The lower half of a robot's telescopic arm hangs on one run of a toothed belt. This part holds the belt to it.

- Belt: AT10, 32 mm wide, teeth 2.5 mm high and 5 mm wide at the tip. Its cut ends may meet here.
- Load: about 1 kN at rest, up to 3.6 kN in the hardest stop. If the clamp slips, the arm drops.
- The belt's back lies in a channel 32.5 mm wide in a base block 16.5 mm high. Behind the block is the arm's aluminium wall, 12 mm thick and closed from behind.
- The arm's other half slides past 13.4 mm above the block's top.
- Guide blocks pass 25 mm either side of the belt's centreline.
- Tools reach the clamp from the belt's toothed side only.

The guide blocks leave 50 mm, so the clamp is 48 mm wide. Beside the belt's channel that leaves just under 8 mm on each side, enough for M4 screws in rows 38 mm apart. Twelve of them at about 3 kN each, with a friction of 0.15, hold 5.4 kN. Two 4 mm dowels, set diagonally, back them up.

Since the arm is closed behind, the screws go in from this side, through clamp and base into the wall. Their heads are sunk 4.5 mm in the 11 mm thickness, so nothing stands up into the remaining 2.4 mm gap.

Sixteen grooves in 160 mm give each belt end eight teeth. At 3.6 kN that is 450 N a tooth, which must be proved by a pull test. The part is sawn from 6061 bar, then drilled, reamed and grooved on the mill. Grooves 2.6 mm deep let it seat on the base before the tooth tips touch.

The part in build123d (millimetres):

```python
"""Lower belt clamp."""

import math
from functools import cache
from typing import NamedTuple
from build123d import *

Y = Vector(0, 1, 0)
Z = Vector(0, 0, 1)
UP = (Align.CENTER, Align.CENTER, Align.MIN)


class Thread(NamedTuple):
    pitch: float
    tap_drill: float
    clearance: float
    counterbore: float
    head: float
    key: float


METRIC = {
    3: Thread(0.5, 2.5, 3.4, 6.5, 5.5, 2.5), 4: Thread(0.7, 3.3, 4.5, 8, 7, 3), 5: Thread(0.8, 4.2, 5.5, 9.5, 8.5, 4),
    6: Thread(1, 5, 6.6, 11, 10, 5), 8: Thread(1.25, 6.8, 9, 15, 13, 6), 10: Thread(1.5, 8.5, 11, 18, 16, 8),
    16: Thread(2, 14, 17.5, 26, 24, 14), 20: Thread(2.5, 17.5, 22, 33, 30, 17),
}


class Clamp(NamedTuple):
    """A belt clamp: the belt's width, its own, the distance between its two rows of screws, and their thread."""

    belt: float
    width: float
    across: float
    screw: int


def row(count, pitch, middle=0.0):
    return [middle + pitch * (k - (count - 1) / 2) for k in range(count)]


def facing(at, way, x_dir=None):
    return Plane(origin=at, z_dir=way, x_dir=x_dir).location


def both(size):
    return -size / 2, size / 2


LEAD_IN = 0.5
BELT_PITCH = 10
BELT_TOOTH_H = 2.5
BELT_TIP = 5
TELESCOPE_BELT_W = 32
CLAMP_L = 160
CLAMP_T = 11
CLAMP_SINK = 4.5
CLAMP_ROWS = [x for middle in both(CLAMP_L / 2) for x in row(3, 30, middle)]
CLAMP_DEEP, CLAMP_FLANK = BELT_TOOTH_H + 0.1, 30  # the belt's flanks lean 25 degrees, the stock cutter's 30
LOWER_CLAMP = Clamp(TELESCOPE_BELT_W, 48, 38, 4)
CLAMP_DOWEL, CLAMP_DOWELS = (4, 35), [(side * 55, side * 20) for side in (-1, 1)]  # through clamp and base into the stage: along the belt, and across it


def rounds(d, starts, way, length, mode=Mode.ADD):
    with Locations(*[facing(at, way) for at in starts]):
        Cylinder(d / 2, length, align=UP, mode=mode)


def holes(d, starts, way, depth):
    rounds(d, starts, way, depth, Mode.SUBTRACT)


def fitted_holes(d, starts, way, depth, either_way=False):
    """Holes with a lead-in at the start, or at both ends."""
    holes(d, starts, way, depth)
    with Locations(*[facing(at, way) for at in starts], *[facing(Vector(at) + way * depth, -way) for at in starts if either_way]):
        Cone(d / 2 + LEAD_IN, d / 2, LEAD_IN, align=UP, mode=Mode.SUBTRACT)


def outline(*corners):
    """A sketch through corners (u, v), or (u, v, radius) where they are rounded."""
    with BuildSketch() as sketch:
        Polygon(*[corner[:2] for corner in corners], align=None)
        for corner in corners:
            if len(corner) > 2:
                fillet(sketch.vertices().sort_by_distance((*corner[:2], 0))[0], corner[2])
    return sketch.sketch if sketch.sketch.faces()[0].normal_at().Z > 0 else Sketch([-sketch.sketch.faces()[0]])


def extrude_y(sketch, y, mode=Mode.ADD):
    """Extrudes a sketch in x and z from one y to another."""
    extrude(Plane.XZ.offset(-y[0]) * sketch, amount=y[1] - y[0], dir=Y, mode=mode)


def clamp_section():
    """A belt clamp seen from its side; its lands lie on z = 0."""
    mouth, floor, deep, end = BELT_TIP / 2 + CLAMP_DEEP * math.tan(math.radians(CLAMP_FLANK)), BELT_TIP / 2, CLAMP_DEEP, CLAMP_L / 2
    grooves = [corner for x in row(CLAMP_L // BELT_PITCH, BELT_PITCH) for corner in ((x - mouth, 0), (x - floor, deep), (x + floor, deep), (x + mouth, 0))]
    return [(-end, 0), *grooves, (end, 0), (end, CLAMP_T), (-end, CLAMP_T)]


def clamp_holes(clamp, z):
    return [(x, y, z) for x in CLAMP_ROWS for y in both(clamp.across)]


def belt_clamp(clamp, dowelled=False):
    """Tapped for screws from behind the base; or dowelled, with its screws' heads sunk in it."""
    with BuildPart() as plate:
        extrude_y(outline(*clamp_section()), both(clamp.width))
        holes(METRIC[clamp.screw].clearance if dowelled else clamp.screw, clamp_holes(clamp, 0), Z, CLAMP_T)
        if dowelled:
            holes(METRIC[clamp.screw].counterbore, clamp_holes(clamp, CLAMP_T), -Z, CLAMP_SINK)
            fitted_holes(CLAMP_DOWEL[0], [(*at, CLAMP_T) for at in CLAMP_DOWELS], -Z, CLAMP_T)
    return plate.part


@cache
def make_lower_belt_clamp():
    return belt_clamp(LOWER_CLAMP, dowelled=True)


result = make_lower_belt_clamp()
```
